Two upright ribs keep the hollow card wall of a small tabletop game square to its base.

Sizes are from the wall's front face, y to the rear, and from the base's top.
- The wall's two panels stand at y 0 to 2 and y 17 to 19. Each slides down over the rib by a slit 2.3 mm wide and 52.3 mm high.
- The base is 2 mm thick and has a slot 12.3 x 2.3 mm for each rib, centred at y 9.5.
- Wood glue joins each rib to the base and to both panels.
- The base ends at y −14. Behind the wall, the rib may run to y 70.
- A knock on the game's arm can tilt the wall forward with about 1 N m, shared by both ribs.
- A hand must reach the electronics behind the wall, so keep the rear end low.
- Dry indoor use; two a year.

To hold both panels, the rib has to pass through them, so it is one flat piece of 2 mm card, laser-cut. It slips into the 2.3 mm slits with 0.3 mm of play.

It is 52 mm high, just under the slits' 52.3 mm, so the panels come to rest on the base and not on the rib. At the top it stands out only 0.5 mm beyond each outer face.

Lower down it spreads. The toe reaches 9 mm in front of the wall and stays 5 mm inside the base's edge. The heel runs to y 55, 36 mm behind the wall, and slopes down to 4 mm high so that the electronics stay within reach. The front edge is kinked at 28 mm, which keeps the upper part slim and puts the width at the foot, where the tilt is resisted.

A tab 12 mm long and 2 mm deep, with 0.5 mm chamfers, drops into the base's slot. It only places the rib; the glue keeps the rib from lifting when the wall is tilted, so the foot must be glued along its whole length.

CAD program (CadQuery, mm):

```python
"""Gusset. Passes through both panels: a toe in front of the wall, a long heel behind it.

Drawn lying flat: x runs to the rear from the wall's front face (the brief's y), y runs up from the base's top.
"""

import cadquery as cq

card = 2
flute_pitch, flute_crown, flute_depth, liner = 3, 0.3, 0.25, 0.25  # flutes are drawn only as shallow mouths in the open cut edges
wall_depth = 19
lead_in = 0.5
gusset_height = 52
gusset_toe, gusset_nose = 9, 0.5
gusset_knee = (-2.5, 28)
gusset_heel, gusset_heel_height = 55, 4
tab_length = 12


def flute_mouths(start, end):
    """The open flutes in a straight cut edge: arches that stand on either liner in turn."""
    start, run = cq.Vector(start), cq.Vector(end) - cq.Vector(start)
    count, high = int(2 * run.Length / flute_pitch) - 2, card / 2 - liner
    edge = cq.Plane(
        origin=start + run * 0.5 + cq.Vector(0, 0, card / 2),
        xDir=run,
        normal=run.cross(cq.Vector(0, 0, 1)),
    )
    arch = (
        cq.Workplane("XY")
        .polyline([(liner - flute_pitch / 2, -high), (flute_pitch / 2 - liner, -high), (0, high)])
        .close()
        .extrude(flute_depth, both=True)
        .edges(">Y")
        .fillet(flute_crown)
        .val()
    )
    places = [
        cq.Location(((k - (count - 1) / 2) * flute_pitch / 2, 0, 0), (0, 0, 1), 180 * k)
        for k in range(count)
    ]
    return cq.Workplane(edge).pushPoints(places).eachpoint(lambda place: arch.moved(place), True)


toe, nose = (-gusset_toe, 0), (-gusset_nose, gusset_height)
heel, neck = (gusset_heel, gusset_heel_height), (wall_depth + gusset_nose, gusset_height)

tab = cq.Workplane("XY").center(wall_depth / 2, -card / 2).rect(tab_length, card).extrude(card)
gusset = (
    cq.Workplane("XY")
    .polyline([toe, (gusset_heel, 0), heel, neck, nose, gusset_knee])
    .close()
    .extrude(card)
    .union(tab)
    .edges("|Z")
    .edges("<Y")
    .chamfer(lead_in)
)
for edge in ((toe, gusset_knee), (gusset_knee, nose), (neck, heel)):
    gusset = gusset.cut(flute_mouths(*edge))

result = gusset
```
